This part closes the top of a press cylinder against oil at up to 455 bar, and 200 are needed a year. Taking the barrel's top end as datum, the barrel is 194 mm outside and 140 mm in the bore, is honed after the two are joined, and has its end bevelled 24 mm inwards over 15 mm; the piston's 138 mm crown rises 6 mm above the datum. On top, a hollow stud with a 19.8 mm spigot 10 mm long and an 8 mm bore stands on the axis and needs cylinder pressure for a gauge, while the oil supply arrives from one side, 42 mm up, through an R3/8 fitting.

The joint must carry the full thrust, so the cap is weldable S355 with a bevel that mirrors the barrel's. Together they form a groove 24 mm deep for a weld right through.

A skirt 142 mm in bore and 20 mm deep lets the hone run out past the barrel and leaves 14 mm above the piston. A 4 mm bevel strengthens its inner corner.

The cap is 68 mm high, which leaves 48 mm of solid disc, or 33 mm where the drill's point ends under the stud's socket. Even if all of it were 33 mm thick and simply supported, 1.24 x 45.5 x (71/33)² gives 261 MPa, before local effects at the drillings.

Oil enters through a 6 mm cross drilling and drops into the cylinder 50 mm off the axis, clear of the stud's 8 mm passage. The cap is turned from a slice of bar. The Rp3/8 port is tapped after welding, so that heat and spatter cannot spoil its thread.

The model, in OpenSCAD:

```openscad
// Cylinder cap.

$fn = 96;
eps = 0.01;

POINT = 1 / tan(59);  // height of a drill's point for each mm of radius
PIPE_3_8 = 16.66;
BORE = 140;
BARREL_D = 194;
CAP_T = 68;
CAP_SKIRT = 20;
CAP_PORT_Z = 42;
CAP_PORT_R = 50;
BUTT_GROOVE = [24, 15];
STUD_BORE = 8;
STUD_END_D = 20;
STUD_END = 10;
PASSAGE = 6;
RIM_CHAMFER = 1.5;
SKIRT_CHAMFER = 4;

// A drilled hole from the origin up along z, with its point beyond the depth.
module drill(d, depth) {
    rotate_extrude()
        polygon([
            [0, -eps],
            [d / 2, -eps],
            [d / 2, depth],
            [0, depth + d / 2 * POINT]
        ]);
}

module cap_body() {
    width = BUTT_GROOVE[0];
    height = BUTT_GROOVE[1];
    r = BARREL_D / 2;
    skirt_r = BORE / 2 + 1;  // the hone runs out into the skirt

    rotate_extrude($fn = 360)
        polygon([
            [0, CAP_SKIRT],
            [skirt_r - SKIRT_CHAMFER, CAP_SKIRT],
            [skirt_r, CAP_SKIRT - SKIRT_CHAMFER],
            [skirt_r, 0],
            [r - width, 0],
            [r, height],
            [r, CAP_T - RIM_CHAMFER],
            [r - RIM_CHAMFER, CAP_T],
            [0, CAP_T]
        ]);
}

module cap_stud() {
    translate([0, 0, CAP_T])
        rotate([180, 0, 0]) {
            drill(STUD_END_D, STUD_END + 1);
            drill(STUD_BORE, CAP_T - CAP_SKIRT + 2);
        }
}

module cap_port() {
    translate([BARREL_D / 2, 0, CAP_PORT_Z])
        rotate([0, -90, 0]) {
            drill(15, 19);
            translate([0, 0, -eps])
                cylinder(d = PIPE_3_8, h = 15 + eps);
            drill(PASSAGE, BARREL_D / 2 - CAP_PORT_R + 3);
        }
    translate([CAP_PORT_R, 0, CAP_SKIRT])
        drill(PASSAGE + 1, CAP_PORT_Z - CAP_SKIRT + 1);
}

difference() {
    cap_body();
    cap_stud();
    cap_port();
}
```
